A folding propeller has two blades, each on a 12 mm shoulder screw 52 mm from the rotor axis. The yoke holds these screws below the blades. Your plate holds them above, so that they don't bend.

The plate lies on the yoke's middle block, 44 mm wide. Four M6 screws go down through both, 13 mm to each side across the blades' line and 21 mm along it. Below the plate, 16.7 mm are taken up by blade eyes of 44 mm, washers and a spring washer that presses on your plate. The shoulder is 30 mm long, its head rests on the plate, and at least 7 mm of it must remain in the yoke.

At 2,450 rpm each blade pulls outward with 10 kN, midway between yoke and plate. On one rotor a fixed 12 mm mast comes up through the axis. 288 a year.

Of the 30 mm shoulder, 16.7 mm go to the blade and at least 7 mm to the yoke. That leaves 6.3 mm, so the plate is 6 mm thick.

It takes half of each blade's pull, 5 kN. On the 12 mm hole, less its chamfer, that is 5,000 / (12 × 5.5) = 76 MPa of bearing pressure. The load comes with every start, so I use 7075-T6, which keeps the holes from wearing oval.

The outline is 44 mm wide, like the block and the eyes, and 136 mm long, which leaves 10 mm beyond each pivot hole. A 22 mm hole in the middle clears the mast. The section there is the smallest, 22 × 6 mm, and sees 38 MPa.

The blank is laser-cut, but a laser's edge is too rough for the pivots. Those two holes are drilled and reamed in a jig, with a small lead-in on top.

The model, in CadQuery:

```python
"""Clamp plate."""

import cadquery as cq

SIDES = (1, -1)
LEAD_IN = 0.5
CLEAR = {3: 3.4, 4: 4.5, 5: 5.5, 6: 6.6, 8: 9}


def corners(x, y):
    return [(x, y), (-x, y), (-x, -y), (x, -y)]


BLADE_Y = 52
EYE_R = 22
PIN_D = 12
CLAMP_T = 6
CLAMP_SCREWS, CLAMP_HOLE = corners(13, 21), 22

PIVOTS = [(0, s * BLADE_Y) for s in SIDES]


def yoke_outline():
    return cq.Sketch().rect(2 * EYE_R, 2 * (BLADE_Y + 16)).vertices().fillet(14).reset()


plate = cq.Workplane("XY").placeSketch(yoke_outline()).extrude(CLAMP_T)

for points, d in (([(0, 0)], CLAMP_HOLE), (CLAMP_SCREWS, CLEAR[6]), (PIVOTS, PIN_D)):
    plate = plate.faces(">Z").workplane(origin=(0, 0, CLAMP_T)).pushPoints(points).hole(d)

plate = (
    plate.faces(">Z")
    .edges("%CIRCLE")
    .filter(lambda e: abs(2 * e.radius() - PIN_D) < 0.01)
    .chamfer(LEAD_IN)
)

result = plate
```
